This part joins a cargo trike's handlebar to the top of its steering post. The post is a 44.45 mm aluminium tube, bored to 38.6 mm for 82 mm down from its top, slit there and squeezed by an outside clamp; the bar is 22.2 mm across, lies crosswise with its axis 32 mm above the post's top, and is held from above by a cap 50 mm in diameter with four M5 screws, 20 mm apart along the bar and 34 mm across it. Riders push the bar forward with 400 N at grips up to 52 mm above its middle and can twist the post with 80 N m, outdoors, on 50 trikes a year.

The stem has to fill the post below and cradle the bar above. Its spigot is 38.55 mm across, 0.05 mm under the bore, so the slit post closes on it after very little movement. It is 80 mm long, to spread the bending over nearly the whole bored length.

Above the post the body widens by a cone to 50 mm, the cap's diameter, and ends 0.5 mm below the bar's axis. That gap lets the screws pinch the bar before the faces meet. The half-round saddle is 22.275 mm across.

The push tries to roll the bar with 400 N × 52 mm = 21 N m. Four M5 screws at 4 kN each hold about 53 N m at a friction of 0.15. Their threads run 12 mm deep into solid metal.

The shape is round about one axis, so it is turned from 6061-T6 bar; then the saddle is milled and the holes are tapped.

The model, in CadQuery:

```python
"""Bar stem. Drawn from the post's top."""

import math
import cadquery as cq


def tan(degrees):
    return math.tan(math.radians(degrees))


PITCH = {3: 0.5, 4: 0.7, 5: 0.8, 6: 1, 8: 1.25, 10: 1.5, 12: 1.75, 20: 1.5, 30: 1.5}
TAP_DRILL = {3: 2.5, 4: 3.3, 5: 4.2, 6: 5, 8: 6.8, 10: 8.5}
POST_D = 44.45
POST_BORE = 38.6
POST_TOP = 1165
SPIGOT_D, SPIGOT_L = POST_BORE - 0.05, 80
BAR_D = 22.225
BAR_Z = 1197
STEM_D = 50
STEM_GAP = 0.5
SADDLE_PLAY = 0.05
CAP_SCREWS = (20, 34)


def blind_tap(size, depth):
    """A blind thread, drilled three pitches deeper."""
    drilled, r = depth + 3 * PITCH[size], TAP_DRILL[size] / 2
    return (
        cq.Workplane("XZ")
        .polyline([
            (0, 0),
            (size / 2, 0),
            (size / 2, -depth),
            (r, -depth),
            (r, -drilled),
            (0, -drilled - r / tan(59)),
        ])
        .close()
        .revolve(360, (0, 0, 0), (0, 1, 0))
        .val()
    )


axis = BAR_Z - POST_TOP
top = axis - STEM_GAP

stem = (
    cq.Workplane("XZ")
    .polyline([
        (0, -SPIGOT_L),
        (SPIGOT_D / 2, -SPIGOT_L),
        (SPIGOT_D / 2, 0),
        ((POST_D + 1) / 2, 0),
        (STEM_D / 2, 10),
        (STEM_D / 2, top),
        (0, top),
    ])
    .close()
    .revolve(360, (0, 0, 0), (0, 1, 0))
    .faces("<Z").edges().chamfer(1)
    .faces(">Z").edges().chamfer(0.5)
)

saddle = (
    cq.Workplane("YZ", origin=(0, 0, axis))
    .circle((BAR_D + SADDLE_PLAY) / 2)
    .extrude(STEM_D, both=True)
)

tap = blind_tap(5, 12)
cap_screws = (
    cq.Workplane("XY", origin=(0, 0, top))
    .rarray(*CAP_SCREWS, 2, 2)
    .eachpoint(lambda place: tap.moved(place), True)
)

result = stem.cut(saddle).cut(cap_screws)
```
